Plant air at up to 8 bar enters a square distribution tube through this part, which also carries the hand shut-off valve. Take the tube's front end as zero: it is 30 mm square outside and 20 mm square inside, and it has to be closed airtight round the air way. The valve's face stands 36 mm in front, with a G3/4 female port 17 mm deep. The valve weighs 0.94 kg, centred 90 mm out, and its lever is turned about a vertical axis with 5 N m. The skid is hosed down; 40 are needed yearly.

Two jobs meet here, closing a square hole and holding a threaded valve, so I turn them as one piece from 304 bar. A separate end plate would add a weld that has to hold air.

The collar is 30 mm across and 3 mm thick. The opening's corners lie at most 14.1 mm from the centre, so the 15 mm radius covers them and leaves an edge to weld.

The G3/4 stem makes the whole piece 51 mm long. It enters the port by 15 mm and stays 2 mm off its floor. A parallel thread without a stop neither seals nor locks by itself, so the valve is set upright in anaerobic thread sealant, which has to cure before air is let in. The bore is 20 mm, as wide as the tube's inside, which leaves 2 mm under the thread root. There the lever and the valve's weight bend it with about 5 N m, or 7 MPa on a section modulus of 720 mm³.

A cone behind the collar eases the change of section, and the tip is chamfered to start the valve.

CAD program (FreeCAD, mm):

```python
"""Header nipple. Its collar closes the header's front end."""

import FreeCAD as App
import Part
from FreeCAD import Vector

LIGHT_TUBE = 30
HEADER_CAP = 3
AIR_BORE = 10
NIPPLE_L = 51
G34 = 26.44

corners = [(AIR_BORE, 0), (LIGHT_TUBE / 2, 0), (LIGHT_TUBE / 2, HEADER_CAP), (G34 / 2, HEADER_CAP + 2), (G34 / 2, NIPPLE_L - 1.5),
           (G34 / 2 - 1.5, NIPPLE_L), (AIR_BORE, NIPPLE_L)]
section = Part.Face(Part.makePolygon([Vector(x, 0, z) for x, z in corners + corners[:1]]))
nipple = section.revolve(Vector(0, 0, 0), Vector(0, 0, 1), 360)

result = nipple
Part.show(result)
```
